The gripper head tilts on this shaft, and the shaft also drives it. Torque comes in from a worm wheel in the middle and must leave through the head's right cheek: 320 N m in normal work, 400 N m at the peak, in both directions.

From the head's middle plane outward, on both sides:

- Wheel hub: 25 mm bore, to 22.8 mm, with a 6 mm cross hole for a pin at 17 mm.
- Wrist: plain bushes of 25 mm bore, from 25 to 41.5 mm, in which the shaft turns.
- Head cheeks: 8 mm thick, from 42 to 50 mm, bore 25 mm.

The right cheek also has, on a 44 mm circle, four M6 threads at 45° and two 8 mm pin holes in line with the head's length.

The shaft has to go in last, from the right, through everything. It works outdoors. Volume is 25 a year.

All the torque crosses from the wheel to one cheek, so shaft and flange are a single piece, turned from 42CrMo4 and zinc plated.

The shank is 24.97 mm across and 100 mm long. It slides through both cheeks, the bushes and the hub in one push. Two 6 mm cross holes, at 17 mm on either side of the middle, take pins through the hub. The right-hand hole is the weakest place: 400,000 / (π × 25³ / 16 − 25² × 6 / 6) = 164 MPa in shear, which tempered 42CrMo4 bears well.

The flange is 60 mm across and 6 mm thick, and lies on the right cheek. Its four 6.6 mm holes are for the M6 screws, which only hold it on. The torque goes through two 8 mm pins on the 44 mm circle, with 400 / 0.044 = 9.1 kN on each. Screws in clearance holes would slip and work loose as the load reverses.

The model, in build123d:

```python
"""Tilt shaft."""

import math
from build123d import *

CLEAR = {3: 3.4, 4: 4.5, 5: 5.5, 6: 6.6, 8: 9, 10: 11, 12: 13.5, 16: 16.5}  # ISO 273 clearance holes, but closer for M16
LEAD_IN = 0.5
PIN = 25
TILT_PCD = 44
TILT_PINS = 34
HEAD_Y = 42
HEAD_T = 8


def polar(r, angle, centre=(0, 0)):
    return centre[0] + r * math.cos(math.radians(angle)), centre[1] + r * math.sin(math.radians(angle))


def circle_of(pcd, count, start=0, centre=(0, 0)):
    return [polar(pcd / 2, start + 360 * k / count, centre) for k in range(count)]


def grid(dx, dy, centre=(0, 0)):
    """The corners of a rectangle, or the two ends of a line."""
    return sorted({(centre[0] + i * dx / 2, centre[1] + j * dy / 2) for i in (-1, 1) for j in (-1, 1)})


def outline(*corners):
    """A polygon; a third number rounds that corner."""
    with BuildSketch() as s:
        Polygon(*[c[:2] for c in corners], align=None)
        for r in sorted({c[2] for c in corners if len(c) > 2}):
            fillet([v for v in s.vertices() if any(c[2:] == (r,) and math.dist(c[:2], (v.X, v.Y)) < 1e-4 for c in corners)], r)
    return s.sketch


def disc(d, *centres):
    with BuildSketch() as s:
        with Locations(*(centres or [(0, 0)])):
            Circle(d / 2)
    return s.sketch


ACROSS = {"z": (Plane.XY, Vector(0, 0, 1)), "y": (Plane.XZ, Vector(0, 1, 0)), "x": (Plane.YZ, Vector(1, 0, 0))}


def pad(sketch, start, end, on="z", mode=Mode.ADD):
    plane, way = ACROSS[on]
    extrude(Pos(way * start) * (plane * sketch), abs(end - start), dir=way * math.copysign(1, end - start), mode=mode)


def pocket(sketch, start, end, on="z"):
    pad(sketch, start, end, on, Mode.SUBTRACT)


def holes(d, centres, start, end, on="z"):
    pocket(disc(d, *centres), start, end, on)


def turned(*corners, mode=Mode.ADD):
    """Revolves corners (diameter, z) about z; a third number chamfers that corner."""
    points, spots = [], [Vector(c[0] / 2, c[1]) for c in corners]
    for c, before, p, after in zip(corners, spots[-1:] + spots, spots, spots[1:] + spots[:1]):
        points += [p + (q - p).normalized() * c[2] for q in (before, after)] if len(c) > 2 else [p]
    revolve(Plane.XZ * outline(*[(p.X, p.Y) for p in points]), Axis.Z, mode=mode)


def shaft(start, *steps, bore=0):
    """A stepped round from z = start: (diameter, z of its end), with a lead-in at both ends."""
    corners = [c for (d, z), begin in zip(steps, [start] + [z for _, z in steps]) for c in ((d, begin), (d, z))]
    mouth = (LEAD_IN,) if bore and min(steps[0][0], steps[-1][0]) - bore > 3 else ()
    turned((bore, start, *mouth), (*corners[0], LEAD_IN), *corners[1:-1], (*corners[-1], LEAD_IN), (bore, steps[-1][1], *mouth))


y = HEAD_Y + HEAD_T
with BuildPart() as part:
    shaft(-y, (PIN - 0.03, y), (60, y + 6))
    holes(CLEAR[6], circle_of(TILT_PCD, 4, 45), y, y + 6)
    holes(8, grid(TILT_PCD, 0), y, y + 6)
    holes(6, grid(0, TILT_PINS), -13, 13, "y")

result = part.part
```
